A vertical vacuum furnace is lined with rigid graphite felt that stands in a round sheet-metal cage. This part is the ledge at the cage's lower end. Radii are from the furnace axis, heights from the ledge's upper face.

- Carry the felt cylinder, radius 1,180 to 1,380 mm, and the felt roof that lies on it: 596 kg together.
- Hang from the cage wall, radius 1,381 to 1,384 mm, which ends at height 0.
- Let the felt floor disc in from below every day. Its radius is 1,245 mm, it may come up 2 mm off centre, and it stops 2 mm below height 0.
- Work in vacuum of 10 Pa or in argon, between felt that faces 1,900 °C and a water-cooled chamber wall.
- Three a year.

The ledge has to hold the felt and still let the floor disc pass, so it is a flat ring, 6 mm thick, from radius 1,255 to 1,384 mm.

The bore leaves 10 mm round the floor disc, and 8 mm when the disc comes up 2 mm off centre. The felt then rests on 125 mm of its 200 mm wall. Its inner 75 mm overhangs, and the floor disc reaches 65 mm under that overhang, so heat has no straight way out through the 2 mm gap.

The outer edge is flush with the outside of the cage wall, which gives the wall a full seat for welding.

The felt's 5,850 N spread round the wall is 0.67 N per mm. If it all bore on the inner edge, bending would be 0.67 x 126 / (6² / 6) = 14 MPa, which is low for 304 even when warm. Stainless steel also needs no paint, which would give off gas in vacuum. A flat ring needs only laser cutting and four butt welds: at 2,768 mm across it is wider than the usual sheet, so it is cut as four quarters, which fit on one sheet of 1,500 x 3,000 mm. The welds are ground flush, so that felt and wall sit flat.

The model, in CadQuery:

```python
"""Cage ring. Its lower face lies on z = 0; the brief's height 0 is its upper face, at z = 6."""

import cadquery as cq

FELT_T = 200
FELT_R = 1180
CAGE_R, CAGE_T, CAGE_RING_R, CAGE_RING_T = FELT_R + FELT_T + 1, 3, 1255, 6

bore = 2 * CAGE_RING_R
d = 2 * (CAGE_R + CAGE_T)
thickness = CAGE_RING_T

result = cq.Workplane("XY").circle(d / 2).circle(bore / 2).extrude(thickness)
```
